On a portable machine's control box, a hand valve and a pressure gauge need a fixed support inside a hood that is open below, so that the lid above them can be lifted off without disturbing any hose. The hood's long walls are 98.5 mm apart, and an end wall joins them; all are 1.5 mm aluminium sheet that is welded and then painted. From the inner corner of outer wall and end wall, the valve's axis is 33.5 mm from the end wall and 25.5 mm from the outer wall, and the gauge's is 33.5 and 71.5 mm; both have M22 necks with nuts, hoses must pass beside the support, and 150 are needed a year.

Two necks in one plane need only a flat plate. It is laser cut from the same 1.5 mm 5052 sheet as the hood, so it welds to the walls without a change of alloy or thickness, and is painted with them.

The plate spans the full 98.5 mm between the long walls and butts against the end wall. Three edges are thus held, and a push on the valve's lever goes straight into the hood, so no fold is needed to stiffen it. It reaches only 61.5 mm from the end wall. That surrounds both devices and leaves the rest of the hood open for hoses.

The two holes are 22.5 mm, the usual clearance for M22 necks. They stand 46 mm apart, which leaves 23.5 mm of sheet between them. The corners have a 2 mm radius.

The model, in FreeCAD:

```python
"""Valve shelf, drawn in the control box's axes: the inner corner of the hood's outer wall and end wall is at x = 231.5, y = -193.5, and the shelf runs from it toward -x and +y."""

import FreeCAD as App
import Part
from FreeCAD import Vector

CLEAR = {4: 4.5, 5: 5.5, 6: 6.6, 8: 9, 10: 11, 12: 13, 16: 16.5, 22: 22.5}  # ISO 273 and panel holes
BOX_L = 235
BOX_W = 190
BOX_T = 1.5
HOOD_W, HOOD_INSET, HOOD_LANES = 100, 2, (-168, -122)  # the air valves hang beside the sealed box, in a hood that is open below
VALVE_AT = (198, HOOD_LANES[0])
GAUGE_AT = (198, HOOD_LANES[1])
VALVE_SHELF_X = 170


def plate(xs, ys, r, t, *holes):
    """A flat piece on z = 0; holes are (diameter, spots)."""
    piece = Part.makeBox(xs[1] - xs[0], ys[1] - ys[0], t, Vector(xs[0], ys[0], 0))
    corners = [e for e in piece.Edges if abs(e.CenterOfMass.z - t / 2) < 1e-6]
    piece = piece.makeFillet(r, corners)
    for d, spots in holes:
        for x, y in spots:
            piece = piece.cut(Part.makeCylinder(d / 2, t + 2, Vector(x, y, -1)))
    return piece


HOOD_Y = -BOX_W / 2 - HOOD_W
HOOD_SPAN = (HOOD_Y + BOX_T, -BOX_W / 2)

result = plate((VALVE_SHELF_X, BOX_L - HOOD_INSET - BOX_T), HOOD_SPAN, 2, BOX_T, (CLEAR[22], [VALVE_AT, GAUGE_AT]))
Part.show(result)
```
